- Job: the tube of an oil thermometer's probe. It shields a sensing helix and passes heat to it.
- Datum: the tube's lower end; heights run up toward the housing.
- Tip plug: a 4.95 mm shank, 1 mm long, enters the lower end and is welded all round.
- Helix: 4.6 mm outside, from 1.5 to 11.4 mm. It may move 0.17 mm sideways in frost.
- Guide bush: a 5.04 mm knurl pressed in from the top, 21.5 to 24.5 mm.
- Aluminium housing: a 7.5 mm socket from 18.5 to 24.5 mm. The stem turns in it for setting and is then bonded. A lip of 6.5 mm bore closes just below 18.5 mm and must hold it.
- Load: 100 N sideways at the tip, 19.5 mm from the socket.
- Engine oil outside up to 140 °C, silicone oil inside.
- 10,000 a year.

The sideways push sizes the wall. With a 5 mm bore and 6.4 mm outside, the section modulus is 16.1 mm³, so 100 N x 19.5 mm gives 121 MPa. Stainless 304 yields at about 205 MPa, welds well and resists hot oil.

The bore clears the helix by 0.2 mm a side, just enough for its movement in frost, and grips the bush's knurl.

The top 6 mm is left thick, at 7.45 mm. That gives 0.05 mm of play for turning and then for the bond, and a step of about 0.5 mm all round for the lip to close behind.

It is turned from thick-walled tube, then drilled and reamed in the same chucking, so that the thin wall comes out even. Chamfers of 0.3 mm lead the tip plug into the bore and the thick end into its socket.

The part in FreeCAD (millimetres):

```python
"""Stem."""

import FreeCAD as App
import Part
from FreeCAD import Vector

SLIP = 0.05  # play of the bonded and welded seats
EDGE = 0.3
PLUG_L = 9
PROBE_L = 23
STEM_D, STEM_BORE = 6.4, 5
RECESS_DEPTH = 5
SOCKET_D, SEAT_L = 7.5, 6  # the housing's socket, and the stem's thick end in it
STAKE_T = 0.5
TIP_HEAD = 1
STEM_Z = TIP_HEAD - PROBE_L
RECESS_Z = RECESS_DEPTH - PLUG_L
STEM_L = RECESS_Z + STAKE_T + SEAT_L - STEM_Z

stem_r = STEM_D / 2
bore_r = STEM_BORE / 2
seat_r = (SOCKET_D - SLIP) / 2

profile = [
    (bore_r + EDGE, 0),
    (stem_r, 0),
    (stem_r, STEM_L - SEAT_L),
    (seat_r, STEM_L - SEAT_L),
    (seat_r, STEM_L - EDGE),
    (seat_r - EDGE, STEM_L),
    (bore_r, STEM_L),
    (bore_r, EDGE),
]
points = [Vector(r, 0, z) for r, z in profile]
face = Part.Face(Part.makePolygon(points + points[:1]))
stem = face.revolve(Vector(0, 0, 0), Vector(0, 0, 1), 360)

result = stem
Part.show(result)
```
